Background: on a tracked robot, the front wheel of each belt sits in a housing that slides on a flat side plate. A stainless M5 jack bolt pushes the housing forward to tighten the belt. This part holds the bolt.

Requirements, measured from the plate's outer face:
- The bolt runs parallel to the plate, 6 mm off it, and must turn in a thread here. A lock nut follows on the side toward the wheel.
- The plate offers two M4 threads, 18 mm apart, one above and one below the bolt's line.
- The belt can push back with 350 N along the bolt.
- The wheel passes 22 mm off the plate when it is slid back; everything, screw heads too, stays under that.
- Wet, outdoors.
- 400 a year.

The bolt's height of 6 mm points to 12 mm square bar: the thread then runs through the middle of the section. I saw off 30 mm of 6061, and drill and tap it in a jig; no face needs milling.

The M5 thread runs through the full 12 mm, more than twice its diameter. Left dry, the stainless bolt would seize in this bare aluminium in the wet, and the belt could no longer be tightened. So the bolt's thread is coated with anti-seize paste before it goes in. The paste is a metal-free one, as copper paste would speed the aluminium's corrosion. Two 4.5 mm holes at 9 mm from the middle take the M4 screws. That leaves 4.2 mm of metal between them and the bolt, and 3.7 to the ends.

The push acts 6 mm above the plate, so it tries to tip the block: 350 × 6 = 2100 N mm. Over the 6 mm from the screws to the block's edge that pulls 350 N, or 175 N a screw, which is little for M4. With 4 mm screw heads the whole stands 16 mm high, under the wheel's 22.

The model, in FreeCAD:

```python
"""Tension block. z = 0 lies on the plate, and z points away from it; the bolt runs along x, and y is the robot's height."""

import FreeCAD as App
import Part
from FreeCAD import Vector

RIGHT = Vector(1, 0, 0)
UP = Vector(0, 0, 1)
CLEAR = {3: 3.4, 4: 4.5, 5: 5.5, 6: 6.6}
JACK_BLOCK = (12, 30, 12)
JACK_SCREWS = 18


def holes(points, way, diameter, depth):
    """Holes that start at the points, on a face that looks along way."""
    return [Part.makeCylinder(diameter / 2, depth, p, -way) for p in points]


jack = Part.makeBox(*JACK_BLOCK, Vector(-JACK_BLOCK[0] / 2, -JACK_BLOCK[1] / 2, 0))
jack = jack.cut(holes([Vector(0, end * JACK_SCREWS / 2, JACK_BLOCK[2]) for end in (1, -1)], UP, CLEAR[4], JACK_BLOCK[2]))
jack = jack.cut(holes([Vector(JACK_BLOCK[0] / 2, 0, JACK_BLOCK[2] / 2)], RIGHT, 5, JACK_BLOCK[0]))  # M5; the bolt goes in with metal-free anti-seize paste

result = jack.removeSplitter()
Part.show(result)
```
